Inside the hopper of a shot blasting head, returning shot must fall into a sliding trash tray and not past its edges. This part bridges the gap between the hopper's walls and the tray. At its level the hopper is 312 mm wide and 209 mm from front to back; take the middle of that area as datum. The tray slides out sideways. Its inner faces are 80 mm to the front and back, its closed end is 146 mm to one side, and its top runs 3 mm below the part's underside. Two rails that carry the tray hang from the part, with uprights from 83.5 to 86.5 mm front and back. Tray and rails may hold the whole 30 kg charge. The need is 60 a year.

A flat plate with a window does this job, laser cut from 6 mm S235 and welded to the hopper walls all round. It is 312 × 209 mm, the full inside of the hopper, so nothing passes outside it.

The window is 270 × 148 mm. Its long edges overhang the inside of the tray by 6 mm at front and back, and its end overhangs the tray's closed end by 11 mm. Shot leaving the edge therefore lands in the tray and not in the running gap.

This leaves bands about 30 mm wide at front and back. The rails' uprights meet them 9.5 mm from the window's edge, with room for a weld. Thirty kilograms is 300 N, or 150 N a rail, which is little for 6 mm plate held along its outer edge. The corners have an 8 mm radius.

The part in OpenSCAD (millimetres):

```openscad
// Screen frame.

$fn = 96;

HOPPER_OUT = 164;  // half the hopper's outside width
HOPPER_SIDE = 8;  // thickness of its sides
HOPPER_HALF = HOPPER_OUT - HOPPER_SIDE;
CREASE = [-516, 119];
FRONT_TOP = [-542, 430];
BACK_FOOT = [-313, 91];
FRONT_LEAN = heading(CREASE, FRONT_TOP);
SCREEN_Z = 166;  // level that the tray slides on
SCREEN_FRAME = 6;  // this plate's thickness
SCREEN_OPENING = [270, 148];  // its window
RAIL = [20, 30, 3];  // the rails' angle: wide, high, thick
FRAME_Z = SCREEN_Z - RAIL[2] + RAIL[1];
SCREEN_FRONT = step(CREASE, (FRAME_Z - CREASE[1]) / sin(FRONT_LEAN), FRONT_LEAN)[0];

// The point that lies so far from another, at that angle.
function step(point, length, angle) = point + length * [cos(angle), sin(angle)];

function heading(start, end) = atan2(end[1] - start[1], end[0] - start[0]);

module rounded_rectangle(size, r) {
    offset(r = r)
        square([size[0] - 2 * r, size[1] - 2 * r], center = true);
}

linear_extrude(height = SCREEN_FRAME)
    difference() {
        square([2 * HOPPER_HALF, BACK_FOOT[0] - SCREEN_FRONT], center = true);
        rounded_rectangle(SCREEN_OPENING, 8);
    }
```
